This front half of a desk robot's torso carries nearly everything. Datum: x forward, y left from the neck's axis; z from the desk. It meets the back at x = 0.

- Outside: round; radius 41 at z 110.5, 65 at z 157, 46 at z 236. A collar sits on top, from z 225 at the seam to about 215 in front.
- Back's screws (y, z): ±43, 206; ±54, 160; ±46, 134.
- Head unit: 2.4 mm lugs about x 14, screws at y ±43, z 191 and 206.
- Main board: x 32; holes y ±36, z 140 and 184.
- Key board: x 45.6; holes ±21, 170 and ±14, 134.
- Keys at z 155: oval 36.5 × 17, and 12 mm round at y ±27.3.
- Arms centred at 3.5, ±65, 191, facing 21° upward and 4° forward: 5.5 mm pegs 12 and 21 mm up each arm. Pull: 30 N, level and outward, 27 mm down the arm from its centre.
- Microphone at z 181, its front at x 59.8, in a 7.3 mm rubber boot; 14.5 × 7 plug from below at x 47.
- Floor: pinched between the feet and the battery cradle, whose 5.5 mm bosses pass through it at x 15, y ±30 to take the feet's screws. A foot light, 12 mm wide, lies in it from the seam to x 28.
- 1,000 yearly.

The arms decide the hardest part of this shell. Their pegs lie only 3.5 mm ahead of the seam, so a plain half shell would leave the holes almost open at the edge. Each arm gets a flat seat, 17 × 25 mm and 4 mm thick, that reaches past the seam and closes the holes all round.

A 30 N pull puts 28 × 53 / 14.5 = 102 N on the lower peg's screw. Ribs 1.3 to 1.8 mm thick box each seat in with the neighbouring screw posts.

The rest is a 2 mm wall in injection-moulded ABS. Posts for the boards, the back and the head all point backward, along the mould's opening. Sleeves behind the key openings guide the caps with 0.25 mm of room, and their rear ends stop them. A half-thickness lip, 1.5 mm long, locates the back.

The peg holes lie across the mould's opening, so they are drilled in a jig, square to the seats.

CAD program (CadQuery, mm):

```python
"""Torso front."""

import math
import cadquery as cq

WALL, LIP = 2, 1.5
TORSO = ((0, 103), (22, 104.5), (41, 110.5), (56.5, 124), (63.5, 140), (65, 157), (63.5, 177), (59.5, 197), (53.5, 215), (46, 236))  # r, z
COLLAR_SEAT = ((-60, 226.5), (0, 225), (30, 221.3), (60, 213))
KEY_Z, OVAL_SIZE, ROUND_Y, ROUND_D = 155, (36.5, 17), 27.3, 12
MIC_Z, MIC_X, PORT_W, PORT_Z = 181, 59.8, 16, 120.5
FLIPPER_AT = (3.5, 65, 191)
FLIPPER_LEAN = 21
FLIPPER_TOE = 4
BOSS_D = 5.5
TORSO_SCREWS, TORSO_MEET = [(s * y, z) for y, z in ((43, 206), (54, 160), (46, 134)) for s in (1, -1)], 14  # y, z; x where the bosses meet
HEAD_SCREWS = [(y, 191) for y, _ in TORSO_SCREWS[:2]]  # they hold the head's unit to the front half, with or without the back
FRAME_Z = 195
LUG_T = 2.4
BOARD_T = 1.6
MAIN_X = 32
MAIN_Z = 162
MAIN_HOLES = [(u, v) for u in (-36, 36) for v in (-22, 22)]
KEYBOARD_X = 44
KEYBOARD_HOLES = [(s * u, v) for u, v in ((21, 15), (14, -21)) for s in (1, -1)]
SWITCH_H = 5
KEY_LUG = (1.6, 3)  # width, length; it keeps a round key's slanted face flush with the chest
FOOT_SCREWS = [(-15, 30), (15, 30)]
CUP_TOP = 101
LIGHT_W = 12
LIGHT_L = 28
PEGS, PEG_D, BACK_T = (12, 21), 5.5, 1.5  # up the flipper from its middle: the lower peg is screwed, the upper keeps it from turning
SEAT_SPAN, SEAT_W, SEAT_T, SEAT_R = (1.5, 26.5), 17, 4, 4  # the flat on which a flipper is clamped, the wall's thickness there, and its corners
SHOULDER_RIB, SHOULDER_TOP, SHOULDER_Y = 1.3, 214, 49  # thickness; z of the top rib; y of the lowest rib's edge, beside the drive frame's lug
FIT, DRAFT, FAR = 0.1, 0.75, 500  # FIT a side on small mouldings
PILOT = 2.1
KEY_BACK = KEYBOARD_X + BOARD_T + SWITCH_H
KEY_STOP = KEY_BACK + 1.4
USB_X = KEYBOARD_X + BOARD_T + 1.3
X, Y, Z, SIDES = cq.Vector(1, 0, 0), cq.Vector(0, 1, 0), cq.Vector(0, 0, 1), (1, -1)


def tan(degrees):
    return math.tan(math.radians(degrees))


def together(parts):
    """Several bodies on one stack, to be cut or joined at once."""
    return cq.Workplane().newObject([shape for part in parts for shape in part.vals()])


def boss(at, way, d, length, draft=DRAFT):
    """A round post that is d across at its start and widens by its draft."""
    return cq.Workplane(obj=cq.Solid.makeCone(d / 2, d / 2 + length * tan(draft), length, cq.Vector(at), way))


def pilot(at, way, length):
    """The cored hole for a thread-forming screw."""
    return boss(at, way, PILOT, length, -0.55)


def rib(at, way, across, size, length, draft=DRAFT):
    """A block of that size at its start, which widens by its draft; size[0] lies along `across`."""
    grow = length * tan(draft)
    return (
        cq.Workplane(cq.Plane(at, across, way))
        .rect(*size)
        .workplane(offset=length)
        .rect(size[0] + 2 * grow, size[1] + 2 * grow)
        .loft(ruled=True)
    )


def inward(points, by, tangents):
    """Points of a smooth profile (r, z), moved into the body by a wall's thickness."""
    curve = cq.Edge.makeSpline([cq.Vector(*p) for p in points], [cq.Vector(*t) for t in tangents])
    moved = [curve.positionAt(k / 16) + (Z * by).cross(curve.tangentAt(k / 16)) for k in range(17)]
    return [(p.x, p.y) for p in moved]


def torso(depth=0):
    tangents = [(1, 0), (-0.36, 1)]
    side = inward(TORSO, depth, tangents)
    return (
        cq.Workplane(cq.Plane((0, 0, 0), (-1, 0, 0), (0, 1, 0)))
        .spline(side, tangents=tangents)
        .lineTo(0, side[-1][1])
        .close()
        .revolve(360, (0, 0, 0), (0, 1, 0))
    )


def over_seat():
    """The room over the torso's upper edge, which the collar takes."""
    return (
        cq.Workplane("XZ")
        .moveTo(*COLLAR_SEAT[1])
        .threePointArc(COLLAR_SEAT[2], COLLAR_SEAT[3])
        .lineTo(60, 260)
        .lineTo(-60, 260)
        .lineTo(*COLLAR_SEAT[0])
        .close()
        .extrude(80, both=True)
    )


def flipper_place(side):
    """The flipper's Z points outward, square to the chest's curve, and its Y up along the arm."""
    x, y, z = FLIPPER_AT
    lean = math.radians(FLIPPER_LEAN)
    return cq.Plane((x, side * y, z), (-side, 0, 0), (0, side * math.cos(lean), math.sin(lean))).rotated((0, -side * FLIPPER_TOE, 0))


def front_blank():
    front = cq.Workplane("YZ").rect(2 * FAR, 2 * FAR).extrude(FAR)
    lip = cq.Workplane("YZ").workplane(offset=-LIP).rect(2 * FAR, 2 * FAR).extrude(LIP + 1)
    return torso().intersect(front).union(torso(WALL / 2 + FIT / 2).intersect(lip))


def wall_x(profile, y, z):
    """How far forward the inside of a round shell lies."""
    rows = sorted(profile, key=lambda p: p[1])
    (r0, z0), (r1, z1) = next((a, b) for a, b in zip(rows, rows[1:]) if z <= b[1])
    inner = r0 + (r1 - r0) * (z - z0) / (z1 - z0) - WALL * math.hypot(1, (r1 - r0) / (z1 - z0))
    return math.sqrt(inner**2 - y**2)


def screw_boss(profile, x, y, z):
    """A boss from the wall to x, and its pilot hole, which is cored nearly to the wall."""
    length = wall_x(profile, y, z) - x
    return boss((x, y, z), X, BOSS_D, length + 8, 0.5), pilot((x, y, z), X, min(length - 0.5, 10 * PILOT))


def torso_meet(z):
    """Where the front boss begins: the upper pair clamps the drive frame's lugs."""
    return TORSO_MEET + (LUG_T / 2 if z > FRAME_Z else 0)


def oval_form(grow, x, length, draft=-0.5):
    """The oval key's outline drawn forward from x."""
    g = grow + length * tan(draft)
    return (
        cq.Workplane("YZ", origin=(x, 0, KEY_Z))
        .slot2D(OVAL_SIZE[0] + 2 * grow, OVAL_SIZE[1] + 2 * grow)
        .workplane(offset=length)
        .slot2D(OVAL_SIZE[0] + 2 * g, OVAL_SIZE[1] + 2 * g)
        .loft(ruled=True)
    )


def round_form(side, grow, x, length, draft=-0.5):
    """A round key's outline drawn forward from x."""
    return boss((x, side * ROUND_Y, KEY_Z), X, ROUND_D + 2 * grow, length, draft)


def key_lug(side, x, more=0, grow=0):
    """The lug on a round key's stem, or the slot that it runs in."""
    width, length = KEY_LUG
    at = (x, side * ROUND_Y, KEY_Z + side * (ROUND_D / 2 + grow * 4))
    return rib(at, X, Y, (width + 2 * grow, 1.8 + grow * 8), length + more, -0.5)


def foot_notch(side):
    """It ends round, about the cradle's boss."""
    (x, y), r = FOOT_SCREWS[1], BOSS_D / 2 + 0.45
    return (
        cq.Workplane("XY", origin=(0, side * y, CUP_TOP))
        .moveTo(x, r)
        .lineTo(-5, r + (x + 5) * tan(DRAFT))
        .lineTo(-5, -r - (x + 5) * tan(DRAFT))
        .lineTo(x, -r)
        .threePointArc((x + r, 0), (x, r))
        .close()
        .extrude(14)
    )


def shoulder_seat(side):
    """The flat on which a flipper's back lies. It belongs to the front half and reaches past the seam, so that the pegs' holes are closed all round."""
    (low, high), half, seam = SEAT_SPAN, SEAT_W / 2, side * FLIPPER_AT[0]
    wider = half * tan(1)
    points = [(-half, low), (seam, low - wider), (half, low), (half, high), (seam, high + wider), (-half, high), (-half, low)]
    outline = cq.Sketch().polygon(points).vertices("<X or >X").fillet(SEAT_R).reset()
    return cq.Workplane(flipper_place(side)).workplane(offset=-BACK_T - SEAT_T).placeSketch(outline).extrude(SEAT_T)


def shoulder_frame(side):
    """Inside the wall: the flat for the flipper's washer, and ribs that box it in with the two screw bosses before it."""
    (y, upper), (_, lower) = TORSO_SCREWS[0], HEAD_SCREWS[0]
    before, out = torso_meet(upper) + 1, 24
    block = rib((-2 * LIP, side * (y + out / 2), (lower + SHOULDER_TOP) / 2), X, Y, (out, SHOULDER_TOP - lower), 40, 0)
    pad = block.intersect(cq.Workplane(flipper_place(side)).workplane(offset=-BACK_T - SEAT_T).rect(2 * FAR, 2 * FAR).extrude(FAR))
    ribs = [rib((x, side * (y - 1.2 + out / 2), z), X, Y, (out, SHOULDER_RIB), 45, 0.5) for x, z in ((-2 * LIP, SHOULDER_TOP), (before, upper), (-2 * LIP, lower))]
    lug_way = (
        cq.Workplane(cq.Plane((before - out / 2, side * (SHOULDER_Y - out / 2), lower - 2), (1, -side * tan(DRAFT), 0), (0, 0, 1)))
        .rect(out, out)
        .extrude(4)
        .edges("|Z")
        .fillet(2)
    )
    ribs[-1] = ribs[-1].cut(lug_way)  # the lug's way
    return [pad, *ribs, rib((before, side * y, (lower + SHOULDER_TOP) / 2), X, Y, (WALL - 0.2, SHOULDER_TOP - lower), 30, 0.5)]


def peg_holes(side):
    """They are drilled square to the seats."""
    return (
        cq.Workplane(flipper_place(side))
        .pushPoints([(0, v) for v in PEGS])
        .circle(PEG_D / 2 + FIT)
        .extrude(-(BACK_T + SEAT_T + 0.5))
    )


def light_slot():
    return rib((LIGHT_L, 0, 104), -X, Y, (LIGHT_W, 14), LIGHT_L + 4)


def plug_port():
    return rib((USB_X - 4.2, 0, PORT_Z - 8), X, Y, (PORT_W, 16), 20)


posts = [screw_boss(TORSO, torso_meet(z), y, z) for y, z in TORSO_SCREWS]
posts += [screw_boss(TORSO, TORSO_MEET + LUG_T / 2, y, z) for y, z in HEAD_SCREWS]
posts += [screw_boss(TORSO, MAIN_X, u, MAIN_Z + v) for u, v in MAIN_HOLES]
posts += [screw_boss(TORSO, KEYBOARD_X + BOARD_T, u, KEY_Z + v) for u, v in KEYBOARD_HOLES]
sleeves = [oval_form(1.5, KEY_STOP, 16, 0.5)] + [round_form(side, 1.5, KEY_STOP, 16, 0.5) for side in SIDES]
sleeves += [rib((KEY_STOP, side * (OVAL_SIZE[0] / 2 + 1.5), KEY_Z), X, Y, (3, 6), 16) for side in SIDES]
mic_seat = boss((MIC_X - 5, 0, MIC_Z), X, 10, 10)
room = torso(WALL).cut(
    together([*[post for post, _ in posts], *sleeves, *shoulder_frame(1), *shoulder_frame(-1), mic_seat]),
    clean=False,
)

keys = [round_form(side, 0.25, KEY_STOP - 1, 18) for side in SIDES] + [oval_form(0.25, KEY_STOP - 1, 18)]
lugs = [key_lug(side, KEY_STOP - 1, 2, 2 * FIT) for side in SIDES]
mic = [
    boss((MIC_X, 0, MIC_Z), -X, 7, 6, 0.5),
    boss((MIC_X - 0.1, 0, MIC_Z), X, 5, 1.4, -45),
    cq.Workplane("YZ", origin=(MIC_X - 1, 0, MIC_Z)).circle(1).extrude(8),
]
# Openings that the seam closes: for the feet's bosses, and for the foot light in front
notches = [foot_notch(side) for side in SIDES] + [light_slot()]

shell = (
    front_blank()
    .cut(room)
    .union(together([shoulder_seat(side) for side in SIDES]))
    .cut(over_seat())
    .cut(together([hole for _, hole in posts]))
    .cut(together(keys))
    .cut(together(lugs))
    .cut(together(mic))
    .cut(together([plug_port(), *notches]))
    .cut(together([peg_holes(side) for side in SIDES]))
)

result = shell
```
